This piece closes the front of a weeding robot's aluminium tub and carries its cutter carriage. Sideways sizes run from the centre plane, heights from the ground.

- Tub: 304 mm wide over 3 mm sides; floor's underside at 225.
- Behind: a cross tube between the sides, at 368 to 394.
- In front, on centre: a sloping boom's end, 30 wide, at 364 to 398; a 25 mm square strut centred at 258.
- In front, 34 to the left: a lug 24 wide, at 396 to 402.
- Carriage: four M6 bolts at ±130, heights 244 and 356. It slides by ±30 mm over the front face on 1.6 mm washers. Each lower bolt can pull with 410 N.
- Rubber flap: hung behind on M5 threads at 0 and ±110, height 198.
- A level edge at 350, visible 52 to the right, for reading the carriage's scale.
- Wet soil; 50 a year.

Everything meets this wall on two parallel faces, so it is a flat plate, laser-cut from 5052 and welded to the tub. At 312 mm it is 4 mm wider than the tub on each side, which leaves a ledge for the weld. It reaches from 170 mm, below the flap's studs, to 404 mm, just over the lug.

The bolts stand 19 mm inside the tub's sides. A pull of 410 N bends the plate with 7.8 N·m; over a strip 50 mm wide that is 37 MPa at 5 mm thickness. At 3 mm it would be 104 MPa, too much beside a weld.

The 8.7 mm bolt holes take clinch nuts pressed in from behind, so nothing stands in the carriage's way. The flap gets 5 mm holes for pressed studs.

A window, 200 x 65 mm, has its upper edge at 350 mm as the scale's pointer and saves 0.17 kg. It leaves 14 mm of plate above the strut and below the boom.

The model, in OpenSCAD:

```openscad
// Front wall. The cut height is read against its window's upper edge.

$fn = 96;

SIDES = [1, -1];  // left, right
CLINCH_6 = [8.7, 11, 4];  // clinch nut: shank, body, height
TUB_X = [-340, 302];
WALL_T = 5;
FRONT_Y = 156;
FRONT_Z = [170, 404];
FRONT_WINDOW = [200, 285, 350];  // width, sill, lintel
CURTAIN_Y = [-110, 0, 110];
CURTAIN_Z = 198;
HEIGHT_BOLT_Y = 130;
HEIGHT_BOLT_Z = [356, 244];

CARRIAGE_HOLES = [for (z = HEIGHT_BOLT_Z, s = SIDES) [s * HEIGHT_BOLT_Y, z]];

width = FRONT_WINDOW[0];
sill = FRONT_WINDOW[1];
lintel = FRONT_WINDOW[2];

module holes(places, diameter) {
    for (p = places)
        translate(p) circle(d = diameter);
}

module rounded_rectangle(size, r) {
    offset(r = r)
        square([size[0] - 2 * r, size[1] - 2 * r], center = true);
}

module wall_profile() {
    difference() {
        translate([0, (FRONT_Z[0] + FRONT_Z[1]) / 2])
            rounded_rectangle([2 * FRONT_Y, FRONT_Z[1] - FRONT_Z[0]], 5);
        translate([0, (sill + lintel) / 2])
            rounded_rectangle([width, lintel - sill], 15);
        holes(CARRIAGE_HOLES, CLINCH_6[0]);
        holes([for (y = CURTAIN_Y) [y, CURTAIN_Z]], 5);
    }
}

translate([TUB_X[1], 0, 0])
    rotate([90, 0, 90])
        linear_extrude(height = WALL_T)
            wall_profile();
```
